Turning a knob moves the carriage of a small torch slide along its base. This piece joins the carriage to the screw. Heights are from the carriage's underside.
- Screw: M10 × 1.5, steel, its axis 6.5 mm below the underside.
- Carriage: 12.5 mm thick here, with a 10 mm hole straight through over the screw's axis. Another part lies flat on its top.
- Base: the screw runs in a channel 18 mm wide, whose floor is 14.5 mm below the underside.
- Load: about 90 N along the screw when the slide stands upright.
- The screw must turn by finger and thumb without binding, with little upkeep, in dusty air.
- 200 a year.

A screw turned by fingers binds if its nut is even slightly out of line, so the nut is made to find its own place. Its stem, 9.97 mm in diameter, fits the carriage's hole with 0.03 mm to spare. It is fixed there with retaining compound that cures with the screw already in the nut. Brass runs on a steel thread with little grease. The body is 15 mm in diameter and 14 mm deep, which clears the channel's floor by 0.5 mm and each side by 1.5 mm. The M10 thread crosses it 6.5 mm down, with 2.5 mm of brass at either side and below. At the middle the thread is 15 mm long, ten turns, ample for 90 N. The stem is 10 mm long and stays below the carriage's top. All but the cross thread is turned from bar in one chucking.

CAD program (CadQuery, mm):

```python
"""Slide nut."""

import cadquery as cq

LEAD_IN, BOND_GAP = 0.5, 0.03
SLIDE_PLATE = 15
SCREW_H = 19
DOVETAIL_H = 10
SLIDE_GAP = 0.5
DOVETAIL_TOP = SLIDE_PLATE + DOVETAIL_H
SLIDER_FLOOR = DOVETAIL_TOP + SLIDE_GAP
NUT_D, NUT_H, NUT_STEM_D, NUT_STEM_L = 15, 14, 10, 10
LEAD_D = 10

nut = (
    cq.Workplane("XY")
    .circle(NUT_D / 2)
    .extrude(-NUT_H)
    .faces(">Z")
    .workplane()
    .circle((NUT_STEM_D - BOND_GAP) / 2)
    .extrude(NUT_STEM_L)
    .faces("<Z or >Z")
    .edges()
    .chamfer(LEAD_IN)
)

lead_hole = (
    cq.Workplane("YZ", origin=(0, 0, SCREW_H - SLIDER_FLOOR))
    .circle(LEAD_D / 2)
    .extrude(NUT_D, both=True)
)

result = nut.cut(lead_hole)
```
